Three of a soldering machine's belt drives each have an idler that must be held, moved to tension the belt, and locked. One part is to serve all three; 900 are needed a year.
- The idler turns on a 5 mm pin, 28 long. It is up to 23 mm over its flanges, and its bearing core is 19.9 long.
- The belt's centre runs 13 mm above a flat aluminium seat, which may be tapped.
- Tension comes from an M4 screw on the belt's centre line, through a fixed plate behind.
- Adjustment: at least 2 mm each way.
- Worst pull on the pin: 250 N, when a 125 N drive stalls.
- Room: 38 mm behind the idler's middle position, 32 mm above the seat; from 26 mm behind that position only 27 mm above the seat, under a cover's end bar.
- Customers change the belt with hand tools, without a press.

With the tension screw slack, the pull tries to tip the holder forward, so I lock it behind the idler. A toe 5 mm thick carries two slots, 28.5 mm behind the pin. Tipping about the front edge, 250 x 13 / 35 = 93 N falls on two M3 screws, which is little. The slots are 8 long for M3, which gives 2.3 mm each way, and the toe ends 35 mm behind the pin, so it stays inside 38 even when drawn right back. The 28 mm high web then reaches 21.5 + 2.3 = 23.8 mm, short of the cover's bar at 26; only the low toe runs under it.

The gap is 20 mm, just over the bearing core, and the web stands 1 mm clear of the largest flange. The web is 9 thick, for the tension screw's M4 thread.

The pin's hole is reamed to 5.02 through both cheeks in line, so the pin slides in by hand. The upper cheek is 5 thick to hold an M3 set screw that locks it. Sawn 6061 bar, milled, needs no tooling of its own beyond a fixture.

The part in FreeCAD (millimetres):

```python
"""Idler fork."""

import FreeCAD as App
import Part
from FreeCAD import Vector

DOWN = Vector(0, 0, -1)
LEFT = Vector(-1, 0, 0)
RIGHT = Vector(1, 0, 0)
CLEAR = {3: 3.4, 4: 4.5, 5: 5.5, 6: 6.6, 8: 9}
SLIP_BORE = {3: 3.02, 4: 4.02, 5: 5.02, 6: 6.02}


def pair(half, middle=0):
    return (middle - half, middle + half)


BELT_Z = 13
FORK_W, FORK_H, FORK_GAP, FORK_BACK, FORK_LOCK_Y = 20, 28, pair(10, BELT_Z), (12.5, 21.5), pair(6.5)
FORK_NOSE, FORK_TOE, FORK_SOLE, PIN_D, PIN_LOCK_Z = -6.5, 35, 5, 5, (FORK_GAP[1] + FORK_H) / 2
FORK_SLOTS = [Vector(28.5, y, 0) for y in FORK_LOCK_Y]


def block(xs, ys, zs):
    return Part.makeBox(xs[1] - xs[0], ys[1] - ys[0], zs[1] - zs[0], Vector(xs[0], ys[0], zs[0]))


def hole(point, way, d, depth):
    """Plain hole in the face that looks along way."""
    return Part.makeCylinder(d / 2, depth, point, way * -1)


def slot(point, length, width, depth):
    r = width / 2
    x = length / 2 - r
    wire = Part.Wire([
        Part.LineSegment(Vector(-x, -r, 0), Vector(x, -r, 0)).toShape(),
        Part.Arc(Vector(x, -r, 0), Vector(x + r, 0, 0), Vector(x, r, 0)).toShape(),
        Part.LineSegment(Vector(x, r, 0), Vector(-x, r, 0)).toShape(),
        Part.Arc(Vector(-x, r, 0), Vector(-x - r, 0, 0), Vector(-x, -r, 0)).toShape(),
    ])
    return Part.Face(wire).extrude(Vector(0, 0, depth)).translated(point)


def tension_slots(points, depth):
    """They give a belt's idler 2.3 each way."""
    return [slot(p, 8, CLEAR[3], depth) for p in points]


fork = block((FORK_NOSE, FORK_BACK[1]), pair(FORK_W / 2), (0, FORK_H))
fork = fork.cut(block((FORK_NOSE, FORK_BACK[0]), pair(FORK_W / 2), FORK_GAP))
fork = fork.fuse(block((FORK_BACK[1], FORK_TOE), pair(FORK_W / 2), (0, FORK_SOLE))).removeSplitter()
# the pin slides in by hand, down to the fork's seat, and a set screw locks it
fork = fork.cut(hole(Vector(0, 0, 0), DOWN, SLIP_BORE[PIN_D], FORK_H))
fork = fork.cut(hole(Vector(FORK_NOSE, 0, PIN_LOCK_Z), LEFT, 3, -FORK_NOSE))
fork = fork.cut(hole(Vector(FORK_BACK[1], 0, BELT_Z), RIGHT, 4, FORK_BACK[1] - FORK_BACK[0]))
fork = fork.cut(tension_slots(FORK_SLOTS, FORK_SOLE))

result = fork.removeSplitter()
Part.show(result)
```
